A landing foot slides up into a fixed leg below each front motor of a small passenger aircraft. Your part is the fixed leg.

Heights are from the ground with the craft standing. The aluminium plate that carries the leg has its underside at 263 mm. The plastic foot's guide is 76.3 mm in diameter and reaches from 105 to 161 mm; below that the foot tapers. It needs 0.5 to 1 mm of play. In a landing it rises 100 mm, and the leg must still clear the ground.

A separate strut inside takes the upright load. The leg takes the side load, up to 1,100 N at the ground. Wet grass is normal. Two per craft, 20 a year.

The leg guides the foot and resists bending, and a plain round tube does both. I take 80 x 1.5 mm tube in 6061-T6, which can be welded to the plate. Its 77 mm bore gives the guide 0.7 mm of play.

Sawn to 158 mm, it ends 105 mm above the ground. That covers the guide's whole 56 mm when the foot is out, and leaves 5 mm under the leg when the foot has risen 100 mm.

The side load is worst at the plate: 1,100 × 263 = 289 N m. On 7,126 mm³ this is 41 MPa, well below the 110 MPa I allow beside a weld. The bore is greased at assembly so that the foot also slides under side load.

The model, in build123d:

```python
"""Front leg, upright. z = 0 is its lower end, 105 mm above the ground."""

from build123d import *

RING_Z = 340
CLAMP_H = 36
ARM_Z = RING_Z - CLAMP_H
MOUNT_T = 5
LEG_D, LEG_WALL, LEG_TOP = 80, 1.5, ARM_Z - CLAMP_H - MOUNT_T
FOOT_H = 100
PAD_H = 5
LEG_L = LEG_TOP - FOOT_H - PAD_H
diameter = LEG_D
wall = LEG_WALL
length = LEG_L

with BuildPart() as part:
    with BuildSketch():
        Circle(diameter / 2)
        Circle(diameter / 2 - wall, mode=Mode.SUBTRACT)
    extrude(amount=length)

result = part.part
```
